Two lids a robot, 10,000 a year, cover a pool cleaner's filters. Datum: robot's centre, y toward the hinge, z from the footprint.

- Body surface on the centre line, (y, z): (170, 182), (147, 218), (107, 247), (61, 265).
- Hinge rod 5 mm, along x at y 167, z 151; its sockets start at x ±111. The lid opens 95°.
- Corner trims: the rim lies on a plane at z 187 for y 167, rising 21° toward the middle. Between them a gap ±118 wide reaches down to the side covers, which end at z 158; below that, only the ±111 between the rod's sockets is free.
- Centre bridge: seam at y 22 up to x ±125, then curving out to y 84 at x ±215. A round outlet rim, 52 mm in radius, stands at the centre. A ledge reaches under the lid to y 36, 3.4 mm below the body's surface.
- Suction wall under the lid, across at y 112: its top too lies 3.4 mm below the body's surface.
- A separate snap hook sits at (100, 60), upper face at z 245, with one 4.2 mm screw; it must not twist.

The pump's suction presses the lid down with 0.05 bar. Sun and chlorine.

Suction pushes the lid onto its seats, so stiffness matters more than the hinge. A 3 mm shell is enough: even as a flat strip across 170 mm it sees 0.75 × 0.005 × (170/3)² = 12 MPa. It stays stiff because, once it has sunk by the 0.4 mm of play, it leans on the bridge's ledge and the suction wall: they lie 80 mm apart along the slope, where even a flat strip (E 2200 MPa) sags only 5 × 0.005 × 80⁴ / (384 × 2200 × 2.25) = 0.5 mm. The weak spot is the cut-out round the outlet rim: between x ±39 the lid ends short of the ledge, and across those 78 mm its free edge sags by about another 5 × 0.005 × 78⁴ / (384 × 2200 × 2.25) = 0.5 mm, so about 1 mm there. I mould it in ASA for the sun.

The outside continues the body's surface, with 0.4 mm at the bridge's seam and 1 mm round the outlet rim. A tab reaches down between the trims to the rod and ends in two ears, 3.2 mm thick. Their outer faces stop 0.6 mm short of the sockets, so the sockets also centre the lid. The ears' 5.4 mm holes turn freely on the 5 mm rod, even with some sand. Those holes run across the draw, so a pin from each side of the mould forms them.

For the hook there is an 8.6 mm boss that ends at z 245. A small peg 8 mm beside it enters a second hole in the hook and keeps it straight.

The part in FreeCAD (millimetres):

```python
"""Filter lid."""

import FreeCAD as App
import Part
from FreeCAD import Vector
import math

WALL = 3
SEAM = 0.4  # gap between covers
PILOT = 3.3
BOSS = 8.6
SKIN = [(0, 219, 221, 14, 14), (40, 219, 221, 14, 14), (70, 219, 221, 14, 14), (90, 219, 218, 13, 12), (99, 218, 212, 12, 10),
        (107, 217, 201, 10.5, 8), (118, 215, 190, 8.5, 6), (132, 211, 181, 6.8, 4.4), (148, 205, 175, 5.7, 3.5), (164, 203, 173, 5.2, 3.1),
        (182, 202, 170, 4.7, 2.9), (200, 201, 162, 4.1, 2.8), (218, 199, 147, 3.6, 2.7), (234, 194, 128, 3.2, 2.6), (247, 183, 107, 2.9, 2.5),
        (257, 155, 85, 2.6, 2.4), (265, 112, 61, 2.3, 2.3), (270, 68, 37, 2.1, 2.1), (272, 36, 20, 2, 2)]
HOOD_CROWN = 0.022
BELT_Z = 158
BROW_Y, BROW_Z, BROW_SLOPE = 167, 187, 21  # the plane in which the lids meet the trims
TAB_X, TAB_Z = 118, 156  # the lid's tab, which reaches down to its hinge
LID_EDGE = [(215, 84), (186, 37, 40), (125, 22, 200)]  # seam between lid and bridge, in plan
ROD_D = 5
ROD_Y = 167
ROD_Z = 151
EAR_X, EAR_R, ROD_SOCKET_X = (107.2, 110.4), 4.5, 111
CATCH_X = 100
CATCH_Y = 60
CATCH_Z = 245
CATCH_T = 1.6
CATCH_PEG = (-8, 4)
RING_R = 52
SPACE = {"x": lambda u, v, w: Vector(w, u, v), "y": lambda u, v, w: Vector(u, w, v), "z": lambda u, v, w: Vector(u, v, w)}


def tan(degrees):
    return math.tan(math.radians(degrees))


def rect(u0, u1, v0, v1, r=0):
    return [(u0, v0, r), (u1, v0, r), (u1, v1, r), (u0, v1, r)]


def both(half):
    """The corners of a half outline, and their mirror images about u = 0."""
    return half + [(-p[0], *p[1:]) for p in half[::-1] if p[0]]


def outline(corners, axis, level, inset=0.0):
    """A closed wire through corners (u, v, radius) across an axis, drawn in by inset."""
    flat = [Vector(c[0], c[1], 0) for c in corners]
    hand = math.copysign(1, sum(a.cross(b).z for a, b in zip(flat, flat[1:] + flat[:1])))
    turns = []
    for k, (corner, p) in enumerate(zip(corners, flat)):
        a, b = (p - flat[k - 1]).normalize(), (flat[(k + 1) % len(flat)] - p).normalize()
        p = p + Vector(-a.y - b.y, a.x + b.x, 0) * (hand * inset / (1 + a.dot(b)))
        if len(corner) > 2 and corner[2]:
            r, half = max(corner[2] - inset * math.copysign(1, hand * a.cross(b).z), 0.3), math.acos(a.dot(b)) / 2
            reach = r * math.tan(half)
            turns.append([p - a * reach, p + (b - a).normalize() * (r * (1 / math.cos(half) - 1)), p + b * reach])
        else:
            turns.append([p])
    turns = [[SPACE[axis](p.x, p.y, level) for p in turn] for turn in turns]
    edges = []
    for turn, after in zip(turns, turns[1:] + turns[:1]):
        if len(turn) > 1:
            edges.append(Part.Arc(*turn).toShape())
        if (after[0] - turn[-1]).Length > 1e-5:
            edges.append(Part.LineSegment(turn[-1], after[0]).toShape())
    return Part.Wire(edges)


def prism(corners, axis, a, b, draft=0.0, inset=0.0):
    """An outline extruded along an axis from a to b; it narrows toward b by the draft."""
    foot = outline(corners, axis, a, inset)
    if not draft:
        return Part.Face(foot).extrude(SPACE[axis](0, 0, b - a))
    return Part.makeLoft([foot, outline(corners, axis, b, inset + abs(b - a) * tan(draft))], True, True)


def peg(axis, at, a, b, d, draft=0.0):
    """A round pin along an axis, d across at a; it narrows toward b by the draft."""
    foot, way = SPACE[axis](*at, a), SPACE[axis](0, 0, 1)
    if draft:
        return Part.makeCone(d / 2, d / 2 - (b - a) * tan(draft), b - a, foot, way)
    return Part.makeCylinder(d / 2, b - a, foot, way)


def lofted(net, depth):
    """A smooth solid through closed rows of points, or what lies a depth under it."""
    middle, wires = net[len(net) // 2], []
    run = [0.0]
    for a, b in zip(middle, middle[1:] + middle[:1]):
        run.append(run[-1] + (b - a).Length ** 0.5)
    for i, row in enumerate(net):
        below, above = net[max(i - 1, 0)], net[min(i + 1, len(net) - 1)]
        axis = sum((a.cross(b) for a, b in zip(row, row[1:] + row[:1])), Vector()).normalize()
        ways = [(row[(j + 1) % len(row)] - row[j - 1]).cross(above[j] - below[j]).normalize() for j in range(len(row))]
        if row is below or row is above:  # the end rows stay flat
            level = abs(ways[0].dot(axis)) > 0.95
            ways = [(axis * v.dot(axis) if level else v - axis * v.dot(axis)).normalize() for v in ways]
        inward = -math.copysign(1, axis.dot(above[0] - below[0])) * depth
        curve = Part.BSplineCurve()
        curve.interpolate(Points=[p + v * inward for p, v in zip(row, ways)], PeriodicFlag=True, Parameters=run)
        wires.append(Part.Wire([curve.toShape()]))
    return Part.makeLoft(wires, True, False, False, 8)


def evened(rows, count):
    """Rows at even steps on a curve through the given ones."""
    steps = [math.dist(a[:3], b[:3]) for a, b in zip(rows, rows[1:])]
    rates = [[(v - u) / h for u, v in zip(a, b)] for a, b, h in zip(rows, rows[1:], steps)]
    slopes = [rates[0], *([2 * p * q / (p + q) if p * q > 0 else 0 for p, q in zip(a, b)] for a, b in zip(rates, rates[1:])), rates[-1]]
    run, out = [0.0], []
    for step in steps:
        run.append(run[-1] + step)
    for i in range(count):
        s = run[-1] * i / (count - 1)
        k = min(sum(r <= s for r in run), len(steps)) - 1
        t, h = (s - run[k]) / steps[k], steps[k]
        out.append([(1 + 2 * t) * (1 - t) ** 2 * a + t * (1 - t) ** 2 * h * p + t * t * (3 - 2 * t) * b + t * t * (t - 1) * h * q
                    for a, b, p, q in zip(rows[k], rows[k + 1], slopes[k], slopes[k + 1])])
    return out


def waterline(z, a, b, ends, sides, count=48):
    points, crown = [], HOOD_CROWN * min(max(ends - 6, 0) / 4, 1)
    for k in range(count):
        t = 2 * math.pi * k / count
        t += 0.11 * math.sin(4 * t)
        s, c, r = abs(math.sin(t)), abs(math.cos(t)), 1.0
        for _ in range(25):
            r /= ((r * s) ** ends + (r * c) ** sides) ** (1 / ends)
        points.append(Vector(a * r * math.sin(t), b * r * math.cos(t) * (1 + crown * (0.5 - (r * s) ** 2)), z))
    return points


def skin(depth=0.0):
    """The body's outer surface as a solid, or what lies a depth under it."""
    return lofted([waterline(*row) for row in evened(SKIN, 30)], depth)


def brow_z(y):
    return BROW_Z + (BROW_Y - abs(y)) * tan(BROW_SLOPE)


def over_brow():
    """All that lies over the plane of the lid's rim."""
    return prism([(0, brow_z(0)), (260, brow_z(260)), (260, 320), (0, 320)], "x", -260, 260)


def lid_plan(inset):
    return prism(both([(215, 230), *LID_EDGE]), "z", 140, 320, -0.6, inset + 1.1)


tab = prism(both([(ROD_SOCKET_X - SEAM, TAB_Z), (ROD_SOCKET_X, BELT_Z + 2 * SEAM), (TAB_X - 0.8, BELT_Z + 2 * SEAM), (TAB_X - SEAM, 180, 16), (TAB_X + 23, 206), (TAB_X + 24, 230)]), "y", 140, 200)
ear = [(ROD_Y - EAR_R, ROD_Z - EAR_R, EAR_R - 0.3), (ROD_Y + EAR_R, ROD_Z - EAR_R, EAR_R - 0.3), (ROD_Y + EAR_R + 0.6, 200), (ROD_Y - EAR_R - 5, 200)]

lid = skin().common(lid_plan(SEAM).common(over_brow().fuse(tab)))
lid = lid.cut([skin(WALL), peg("z", (0, 0), 200, 300, 2 * (RING_R + 1))])
ear_limit = skin(0.3)
for s in (1, -1):
    blade = prism(ear, "x", s * 100, s * 115).common(prism(rect(s * EAR_X[0], s * EAR_X[1], 140, 190), "z", ROD_Z - EAR_R, 200, -0.6))
    lid = lid.fuse(ear_limit.common(blade))
lid = lid.cut(peg("x", (ROD_Y, ROD_Z), -130, 130, ROD_D + 0.4))
boss_limit = skin(WALL / 2)
lid = lid.fuse(boss_limit.common(peg("z", (CATCH_X, CATCH_Y), CATCH_Z, 270, BOSS, -0.6)))  # boss for the catch
lid = lid.fuse(boss_limit.common(peg("z", (CATCH_X, CATCH_Y + CATCH_PEG[0]), CATCH_Z - CATCH_T, 270, CATCH_PEG[1] - 0.2, -0.6)))
lid = lid.cut(peg("z", (CATCH_X, CATCH_Y), CATCH_Z - 1, CATCH_Z + 12.3, PILOT))

result = lid
Part.show(result)
```
